A steel worm closes one finger of a robot's gripper by turning this part about a 6 mm dowel, which is the origin. The worm is right-handed with one start, module 1.5 and an 18 mm pitch circle, and its axis passes at x = −31.5 mm, square to the dowel; the part swings 48° in all, 25° one way and 23° the other, and passes 7 N·m to two cranks that lie against it 12.6 mm apart and are keyed to it by a 3 mm dowel at x = −1.5, y = 8. A rubber cover needs 1.3 mm on each side of the teeth and seals with its lips on a round hub of 24 mm, the gears run in grease, and 3,000 are wanted yearly.

The pitch radius is 31.5 − 9 = 22.5 mm, or 30 teeth to the full circle. A swing of 48° uses only some of them, so a fan of 72° with seven tooth gaps is enough, and a full wheel would waste bronze and room.

At 7 N·m the teeth carry 7 / 0.0225 = 311 N. Straight teeth would touch the worm at a point. These are throated, so they wrap it and bear along lines across the face. Phosphor bronze runs well on steel.

The fan is 9.6 mm wide, which leaves 1.5 mm a side for the cover. The hub is 12.6 mm long and meets both cranks. At 24 mm across it keeps 2.4 mm of metal outside the small dowel.

Hub and fan are investment cast near to shape. The hub is then turned to 24 mm and faced to 12.6 mm, and both dowel holes are reamed 0.02 mm under size. The teeth are hobbed, by a hob with the worm's pitch circle and lead at 31.5 mm between centres; a plain form cutter would lose the contact along lines.

The model, in FreeCAD:

```python
"""Right sector."""

import math
import FreeCAD as App
import Part
from FreeCAD import Vector

TIGHT = 0.02  # a pressed dowel's hole is reamed so much under size
CRANK_DOWEL = Vector(-1.5, 8, 0)
WORM_MODULE = 1.5
WORM_R = 9
SECTOR_TEETH, SECTOR_GAPS, SECTOR_TIP, SECTOR_BACKLASH = 30, range(150, 223, 12), 24.6, 0.12
FAN_HALF, HUB_HALF, SECTOR_HUB = 4.8, 6.3, 12
SECTOR_R, WORM_LEAD = WORM_MODULE * SECTOR_TEETH / 2, WORM_MODULE * math.pi
UP = Vector(0, 0, 1)


def tan(degrees):
    return math.tan(math.radians(degrees))


def polar(r, degrees, z=0):
    return Vector(r * math.cos(math.radians(degrees)), r * math.sin(math.radians(degrees)), z)


def arc(start, middle, end):
    return Part.Arc(start, middle, end).toShape()


def spline(points):
    curve = Part.BSplineCurve()
    curve.interpolate(points)
    return curve.toShape()


def sector_holes():
    return [Part.makeCylinder((d - TIGHT) / 2, 2 * HUB_HALF, Vector(p.x, p.y, -HUB_HALF))
            for p, d in ((Vector(0, 0, 0), 6), (CRANK_DOWEL, 3))]


def sector_plan(z):
    """A fan for the teeth that the stroke uses, from the hub's rim outwards, with fillets that run into the hub."""
    first, last, fillet = SECTOR_GAPS[0], SECTOR_GAPS[-1], 5.5
    middle = (first + last) / 2
    reach = SECTOR_HUB + fillet
    swing = math.degrees(math.asin(fillet / reach))
    straight = math.sqrt(reach ** 2 - fillet ** 2)

    def round_off(side, angle):
        """The fillet's ends on the hub and on the fan's side, and the point halfway."""
        centre = polar(reach, angle + side * swing, z)
        on_hub, on_side = polar(SECTOR_HUB, angle + side * swing, z), polar(straight, angle, z)
        halfway = (on_hub - centre) + (on_side - centre)
        return on_hub, centre + halfway * (fillet / halfway.Length), on_side

    hub_a, mid_a, side_a = round_off(-1, first)
    hub_b, mid_b, side_b = round_off(1, last)
    tip_a, tip_b = polar(SECTOR_TIP, first, z), polar(SECTOR_TIP, last, z)
    return Part.Face(Part.Wire([
        arc(hub_a, mid_a, side_a),
        Part.LineSegment(side_a, tip_a).toShape(),
        arc(tip_a, polar(SECTOR_TIP, middle, z), tip_b),
        Part.LineSegment(tip_b, side_b).toShape(),
        arc(side_b, mid_b, hub_b),
        arc(hub_b, polar(SECTOR_HUB, middle, z), hub_a),
    ]))


def gap_section(hand, z):
    """A tooth gap on +x at the height z: what the worm's thread sweeps there as the two roll together."""
    centres, rise = SECTOR_R + WORM_R, hand * WORM_LEAD / (2 * math.pi)
    crest = math.sqrt((WORM_R + WORM_MODULE) ** 2 - z ** 2)
    foot = WORM_R - 1.3 * WORM_MODULE
    root = centres - math.sqrt((WORM_R + 1.3 * WORM_MODULE) ** 2 - z ** 2)

    def touch(side, reach):
        """Where the point of the thread's flank that lies so far from the worm's axis meets the tooth."""
        r = math.hypot(reach, z)
        flank = side * (WORM_LEAD / 4 + SECTOR_BACKLASH / 2 - (r - WORM_R) * tan(20)) + rise * math.atan2(z, reach)
        contact = (reach - WORM_R) / (side * tan(20) * reach / r + rise * z / r ** 2)
        turn = App.Rotation(UP, math.degrees((flank - contact) / SECTOR_R))
        return turn.multVec(Vector(centres - reach, contact, z))

    lower, upper = ([touch(side, crest + (foot - crest) * k / 5) for k in range(6)] for side in (-1, 1))
    bottom = Part.makePolygon([upper[0], Vector(root, upper[0].y, z), Vector(root, lower[0].y, z), lower[0]])
    return Part.Wire([
        spline(lower),
        Part.LineSegment(lower[-1], upper[-1]).toShape(),
        spline(upper[::-1]),
        *bottom.Edges,
    ])


def make_sector(hand):
    """A throated worm wheel, whose teeth wrap the worm and bear along lines across their whole face. It runs in moly grease,
    with 311 N on its teeth, about 270 MPa on their flanks (340 on one tooth alone) and 60 MPa at their roots at the hardest grip."""
    sections = [gap_section(hand, (FAN_HALF + 0.2) * k / 3) for k in range(-3, 4)]
    gap = Part.makeLoft(sections, True, False, False, 8)
    sector = sector_plan(-FAN_HALF).extrude(UP * (2 * FAN_HALF))
    sector = sector.cut(Part.makeTorus(SECTOR_R + WORM_R, WORM_R - WORM_MODULE))
    for angle in SECTOR_GAPS:
        sector = sector.cut(gap.rotated(Vector(0, 0, 0), UP, angle))
    sector = sector.fuse(Part.makeCylinder(SECTOR_HUB, 2 * HUB_HALF, Vector(0, 0, -HUB_HALF)))
    return sector.cut(sector_holes())


result = make_sector(1)
Part.show(result)
```
